- Job: catch a small wheeled robot when someone leans on its open drawer, and let it slide rather than trip.
- It hangs from a steel plate whose underside is 21 mm above the floor, with its centre 152 mm from the robot's centre.
- One 2.9 mm tapping screw comes down through the plate and enters it by 7.5 mm.
- A skirt surrounds the plate: lower edge 16 mm above the floor, inside radius about 162 mm, outside 165 mm. The skid must not touch it.
- In normal travel it clears 4 mm sills and the foot of a 1:12 ramp, where the floor rises 4.35 mm under it.
- The robot moves in every direction.
- Load: up to 180 N, at worst on one edge of the sole.
- 40 a year, on hospital floors.

The sole should reach as far out as it can, yet the skirt is in the way higher up. So the skid has two diameters: a 16 mm neck that passes inside the skirt with 2 mm to spare, and a 26 mm foot below the rim that reaches the full 165 mm. The foot is 10 mm high and stays 1.5 mm under the skirt.

Total height is 16.5 mm, which leaves 21 − 16.5 = 4.5 mm to the floor. That clears the sill and, barely, the ramp's foot.

A 2 mm chamfer runs all round the sole because the robot may meet an edge from any side. Landed flat, 180 N on the remaining 22 mm circle is 0.5 MPa.

Black acetal slides well on hard floors and turns cleanly from rod: neck and pilot hole first, then foot and sole, held by the neck. The pilot is 2.3 mm and 9 mm deep, so the screw never bottoms.

The part in CadQuery (millimetres):

```python
"""Skid. Its sole, at z = 0, has a lead-in all round, since the robot travels every way; its neck passes inside the skirt's rim."""

import cadquery as cq

WHEEL_R = 40
BLOCK_LOW = 17
LOWER_DECK_T = 2
DECK_TOP = WHEEL_R - BLOCK_LOW
SKID_D = 26
SKID_NECK_D = 16
SKID_FOOT_H = 10
SKID_LEAD = 2
SKID_CLEAR = 4.5
SKID_H = DECK_TOP - LOWER_DECK_T - SKID_CLEAR
SKID_PILOT_D, SKID_PILOT_L = 2.3, 9

result = (
    cq.Workplane("XY")
    .circle(SKID_D / 2)
    .extrude(SKID_FOOT_H)
    .faces("<Z")
    .chamfer(SKID_LEAD)
    .faces(">Z")
    .workplane()
    .circle(SKID_NECK_D / 2)
    .extrude(SKID_H - SKID_FOOT_H)
    .faces(">Z")
    .workplane()
    .circle(SKID_PILOT_D / 2)
    .cutBlind(-SKID_PILOT_L)
)
```
